Please design the piece that closes a live pin block from behind and passes part of its 300 A pulses to a copper plate. Sizes in mm from the field's centre, z up from that plate.

- Block, 29.5x14.3: seats at z 6.0; a rib on it, 14 wide, hangs 1.7 lower right across the middle.
- 342 pins: nine pairs of columns, pairs at 1.43, columns 0.65 apart, 19 rows at 0.65. Bodies, 0.5 in diameter with ends 0.48 across, hang down to z 2.0, must move freely and must be stopped at z 0.8. Shafts of 0.25 go on down to the plate.
- M2 screws pass at (±12, ±4.5); the block's 2.02 dowels pass at (±10, 0).
- It is held to the block by M1.6x6 screws at (8.9, 3.1) and (−8.9, −3.1), heads 3 in diameter and 1.6 high, with 1.7 of thread in the block.

The window round it is 30.4x15. Yearly need: 200.

As it sits in the current's path, it is chromium copper, milled and gold plated, with the face on the plate lapped for good contact. It has the block's outline and is 6.0 mm thick.

A channel 14.3 mm wide and 1.8 mm deep takes the rib with 0.15 mm at each side and 0.1 mm below, so the block seats on the two flanks and nowhere else. Inside it, one well of 13.6 x 12.7 mm goes down to a 0.8 mm floor. All the pin bodies stand free in it; separate bores could pinch them if the two patterns differed slightly.

The floor is the bodies' stop. Its 342 holes are 0.4 mm, which pass the 0.25 mm shafts, with a mouth only 0.44 mm wide, so that a flat ring is left under each body.

The M1.6 heads sit 1.7 mm deep, just clear of the plate. The dowels slide in 2.06 mm holes and line the floor up with the pins.

CAD program (FreeCAD, mm):

```python
"""Power retainer."""

import FreeCAD as App
import Part
from FreeCAD import Vector


def pair(x, y):
    return [(-x, y), (x, y)]


def spaced(count, pitch):
    return [(n - (count - 1) / 2) * pitch for n in range(count)]


def octagon(width, depth, corner):
    """A rectangle with chamfered corners, clockwise."""
    x, y = width / 2, depth / 2
    right = [(x - corner, y), (x, y - corner), (x, corner - y), (x - corner, -y)]
    return right + [(-u, v) for u, v in reversed(right)]


POWER_TIPS = 1.7
PIN_L = 11
REAR_GUIDE_L = 0.8
PAIRS, PAIR_PITCH, ROWS, PIN_PITCH = 9, 1.43, 19, 0.65
POWER_PINS = [(x + side, y) for x in spaced(PAIRS, PAIR_PITCH) for side in spaced(2, PIN_PITCH) for y in spaced(ROWS, PIN_PITCH)]
GUIDE_D = 0.4
REAR_MOUTH = 0.02  # leaves a flat seat for the barrel
MOUTH = 0.15
M2_CLEAR = 2.4
M16_CLEAR = 1.8
M16_CBORE = 3.3
SLIP_D = 2.06
BLOCK_W = 29.5
CORNER = 2.1
BLEND = 0.3
EDGE = 0.08
POWER_D, POWER_RIM = 14.3, 3.3
RIB_W, RIB_H = 14, 1.7  # under the pin field, so that the block alone guides the barrels
POWER_OUTLINE = octagon(BLOCK_W, POWER_D, CORNER)
SCREW_Y = 4.5
POWER_SCREWS = pair(12, SCREW_Y) + pair(12, -SCREW_Y)
POWER_DOWELS = pair(10, 0)  # fast in the block: they lead the retainer over the pins, and the closed head onto the current plate
POWER_RETAINER_T = PIN_L - POWER_TIPS - POWER_RIM
CHANNEL, CHANNEL_DEPTH = (RIB_W + 0.3, 20, 2.5), RIB_H + 0.1  # right across the retainer, clear of the rib
WELL, WELL_DEPTH = (13.6, 12.7, 1.1), POWER_RETAINER_T - REAR_GUIDE_L  # round the barrels' ends; its floor is their stop
POWER_RETAINER_SCREWS = [(side * 8.9, side * 3.1) for side in (-1, 1)]
POWER_HEAD_SEAT = 1.7


def fillet_upright(solid, radius):
    """Rounds the vertical edges of a prism."""
    height = solid.BoundBox.ZLength
    edges = [e for e in solid.Edges if e.BoundBox.ZLength > height / 2]
    return solid.makeFillet(radius, edges)


def outline(corners, height, blend):
    points = [Vector(x, y, 0) for x, y in reversed(corners)]
    face = Part.Face(Part.makePolygon(points + points[:1]))
    return fillet_upright(face.extrude(Vector(0, 0, height)), blend)


def rounded(size, depth, top):
    """A pocket with rounded corners, down from the top."""
    width, length, radius = size
    box = Part.makeBox(width, length, depth, Vector(-width / 2, -length / 2, top - depth))
    return fillet_upright(box, radius)


def turned(*profile):
    """A solid of revolution about z, from (diameter, z) corners."""
    points = [Vector(d / 2, 0, z) for d, z in profile]
    points += [Vector(0, 0, profile[-1][1]), Vector(0, 0, profile[0][1])]
    face = Part.Face(Part.makePolygon(points + points[:1]))
    return face.revolve(Vector(0, 0, 0), Vector(0, 0, 1), 360)


def holes(places, profile):
    """A hole of this profile at each place, to be cut."""
    form = turned(*profile)
    return [form.translated(Vector(x, y, 0)) for x, y in places]


def through(d, thickness, mouth=MOUTH, floor=0):
    """Profile of a hole with a chamfered upper mouth."""
    return [(d, floor), (d, thickness - mouth), (d + 2 * mouth, thickness)]


def cap_seat(d, cbore, depth, thickness):
    """Profile of a counterbore in the underside."""
    return [(cbore, 0), (cbore, depth)] + through(d, thickness, floor=depth)


retainer = outline(POWER_OUTLINE, POWER_RETAINER_T, BLEND)
top_edges = [e for e in retainer.Edges if e.BoundBox.ZMin > POWER_RETAINER_T - 0.01]
retainer = retainer.makeChamfer(EDGE, top_edges)
for size, depth in (CHANNEL, CHANNEL_DEPTH), (WELL, WELL_DEPTH):
    retainer = retainer.cut(rounded(size, depth, POWER_RETAINER_T))
retainer = retainer.cut(
    holes(POWER_SCREWS, through(M2_CLEAR, POWER_RETAINER_T))
    + holes(POWER_DOWELS, through(SLIP_D, POWER_RETAINER_T))
    + holes(POWER_RETAINER_SCREWS, cap_seat(M16_CLEAR, M16_CBORE, POWER_HEAD_SEAT, POWER_RETAINER_T))
)
retainer = retainer.cut(holes(POWER_PINS, through(GUIDE_D, REAR_GUIDE_L, REAR_MOUTH)))

result = retainer
Part.show(result)
```
